The outermost fork on each end of a roasting spit holds a chicken from one side only. Design its prong. Two go in each such fork, which makes 4,800 a year.

The prong is fixed in a 3.1 mm hole through a hub 14 mm thick, parallel to the spit and 20 mm from its axis. Measure from the middle of the hub. Nothing may stand out of the hub's outer face, 7 mm behind the datum, because the cook's hands pass there.

The next hub is 133 mm away, and a prong from it reaches 58 mm back along the same line. The two must not touch. The prong has to pierce a raw bird easily and hold it as it turns. Allow 9 N across it, anywhere along its length. It touches food, is roasted at up to 250 °C and is washed daily.

Plain 304 wire is right for food, heat and washing, and 3 mm wire fits the hole with 0.1 mm to spare for welding. It is ordered hard-drawn, with a cold yield of at least 350 MPa.

The prong starts flush with the hub's outer face, cut square, and reaches 55 mm from the hub's middle. Its tip is cut on the slant at 60 degrees, which sharpens it with the saw alone and no grinding. The slant puts the very point at 57.6 mm, over 17 mm short of the prong that faces it.

Some 51 mm stands free of the hub. With 9 N right at the point the moment is 455 N mm, and 3 mm wire has a section modulus of 2.65 mm³. That gives 172 MPa at the root. Soft 304 yields at 205 MPa when cold, but at only about 120 MPa at 250 °C, so soft wire would be over its hot yield by some 40% and could bend in the roast. Even if heat took as large a share of the hard-drawn wire's 350 MPa, 205 MPa would be left. The bird normally bears along the whole length, so the usual stress is about half.

Welding softens hard-drawn wire, so the prong is welded only at the hub's outer face, flush and without filler, 14 mm from the root. Before that, the rim of the hole at the inner face is staked onto the wire with a punch, which takes up the 0.1 mm of play there. The weld then bears half the root's moment, 228 N mm or 86 MPa, which even soft wire stands when hot. With the play left in, the weld could bear the 9 N at 64.6 mm, which gives 219 MPa.

CAD program (OpenSCAD, mm):

```openscad
// Single prong.

$fn = 96;

HUB_L = 14;
PRONG_D = 3; // hard-drawn wire
PRONG_REACH = 55;
PRONG_BEVEL = 60;
start = -HUB_L / 2;
start_bevel = 0;

r = PRONG_D / 2;
slant = [for (a = [start_bevel, PRONG_BEVEL]) tan(a) * PRONG_D];

intersection() {
    rotate([90, 0, 0])
        linear_extrude(height = 2 * PRONG_D, center = true)
            polygon([
                [-2 * r, start + slant[0]],
                [2 * r, start - slant[0]],
                [2 * r, PRONG_REACH + slant[1]],
                [-2 * r, PRONG_REACH - slant[1]],
            ]);
    cylinder(h = 3 * PRONG_REACH, r = r, center = true);
}
```
